Between the links of a crawler's lift hangs a frame that carries the instrument deck. Take its rear lower edge, on the centre line, as datum (x sideways, y forward, z up). The links' bushes bear on its sides at x = ±57, on M6 shoulder screws with 11 mm of thread at y = 102, z = 9 and y = 62, z = 39.

A flat deck lies on top at z = 72, held by M4 screws at x = ±51, y = 7, 89, 171 and 253. A sensor boom's bracket bolts to the front face, y = 260, by two M5 at x = ±41, z = 60. Folded, the frame rests on two posts at x = ±24, y = 253.5. On the right side a cable clip needs an M4 thread at y = 26, z = 67. The laden platform weighs about 100 N. Water must not stay in it. One per crawler, 60 a year.

The load is small; what matters is that four pivots, the deck and the boom stay true to each other. One block of 6061, milled and anodised, does that without joints, and 60 a year justifies no casting tool.

The frame is open at top and bottom, so it drains and one cutter clears it. Most of each side is a 4 mm wall. It thickens only where threads go: to 17 mm between y = 54 and 110, for one pair of deck screws and the pivot threads, 14.5 mm deep with their drill tips, and to 12 mm round y = 171 for another pair of deck screws.

Both end walls are 13 mm. They take the remaining deck screws, the front one also takes the boom bracket's M5 threads, and it gives the posts a broad landing. Inside corners have an 8.5 mm radius, which allows a stiff cutter through the 72 mm depth.

The part in build123d (millimetres):

```python
"""Lift cradle. Three bays, open below so that they drain; the necks between them take the pivots and half of the deck screws, the end walls the other half."""

from build123d import *

RIGHT = (1, 0, 0)
FORWARD = (0, 1, 0)
UP = (0, 0, 1)
SIDES = (1, -1)
HANGING = (Align.CENTER, Align.CENTER, Align.MAX)
PITCH = {3: 0.5, 4: 0.7, 5: 0.8, 6: 1, 8: 1.25}
TAP_DRILL = {3: 2.5, 4: 3.3, 5: 4.2, 6: 5, 8: 6.8}
EDGE_BREAK = 0.3
LINK_L = 250
LOWER_PIVOT, UPPER_PIVOT = (-108, 203), (-148, 233)
CHEEK_X = 57
CRADLE_Y, CRADLE_Z, CRADLE_L, CRADLE_H, CRADLE_HALF = 40, 194, 260, 72, CHEEK_X
CRADLE_WALL, CRADLE_END, CRADLE_CORNER, CRADLE_INNER_CORNER = 4, 13, 4, 8.5
CRADLE_NECKS = [(54, 110, 40), (165, 177, 45)]  # from, to, half width
CRADLE_HOLES = [(side * 51, 7 + 82 * k) for side in SIDES for k in range(4)]
CRADLE_PIVOTS = [(y + LINK_L - CRADLE_Y, z - CRADLE_Z) for y, z in (LOWER_PIVOT, UPPER_PIVOT)]
CRADLE_CLIP = (66, 261)
BOOM_PIVOT = (0, 347, 254)
FORK_HOLE_X = 41


def facing(point, way, across=None):
    """A place whose z points along way."""
    return Plane(origin=tuple(point), z_dir=tuple(way), x_dir=across).location


def level(points, z):
    return [(x, y, z) for x, y in points]


def holes(points, way, d, depth):
    """Flat holes into the face that looks along way."""
    with Locations(*[facing(point, way) for point in points]):
        Cylinder(d / 2, depth, align=HANGING, mode=Mode.SUBTRACT)


def tapped(points, way, d, depth):
    """Blind threads, drilled two pitches deeper."""
    holes(points, way, d, depth)
    holes(points, way, TAP_DRILL[d], depth + 2 * PITCH[d])


def panel(half, y0, y1, radius=0, mode=Mode.ADD):
    """A rectangle in a sketch, symmetric about its y axis."""
    with Locations((0, (y0 + y1) / 2)):
        if radius:
            RectangleRounded(2 * half, y1 - y0, radius, mode=mode)
        else:
            Rectangle(2 * half, y1 - y0, mode=mode)


ends = [CRADLE_END, *[y for neck in CRADLE_NECKS for y in neck[:2]], CRADLE_L - CRADLE_END]
with BuildPart() as cradle:
    with BuildSketch():
        panel(CRADLE_HALF, 0, CRADLE_L, CRADLE_CORNER)
    extrude(amount=CRADLE_H)
    chamfer(cradle.edges().group_by(Axis.Z)[0], EDGE_BREAK)
    with BuildSketch():
        for y0, y1 in zip(ends[::2], ends[1::2]):
            panel(CRADLE_HALF - CRADLE_WALL, y0, y1, CRADLE_INNER_CORNER)
        for y0, y1, half in CRADLE_NECKS:
            panel(half, y0 - CRADLE_INNER_CORNER, y1 + CRADLE_INNER_CORNER)
    extrude(amount=CRADLE_H, mode=Mode.SUBTRACT)
    tapped(level(CRADLE_HOLES, CRADLE_H), UP, 4, 11.5)
    for side in SIDES:
        tapped([(side * CRADLE_HALF, y, z) for y, z in CRADLE_PIVOTS], (side, 0, 0), 6, 12.5)
    tapped([(side * FORK_HOLE_X, CRADLE_L, BOOM_PIVOT[2] - CRADLE_Z) for side in SIDES], FORWARD, 5, 8.5)
    holes([(CRADLE_HALF, CRADLE_CLIP[0] - CRADLE_Y, CRADLE_CLIP[1] - CRADLE_Z)], RIGHT, 4, CRADLE_WALL)  # M4

result = cradle.part
```
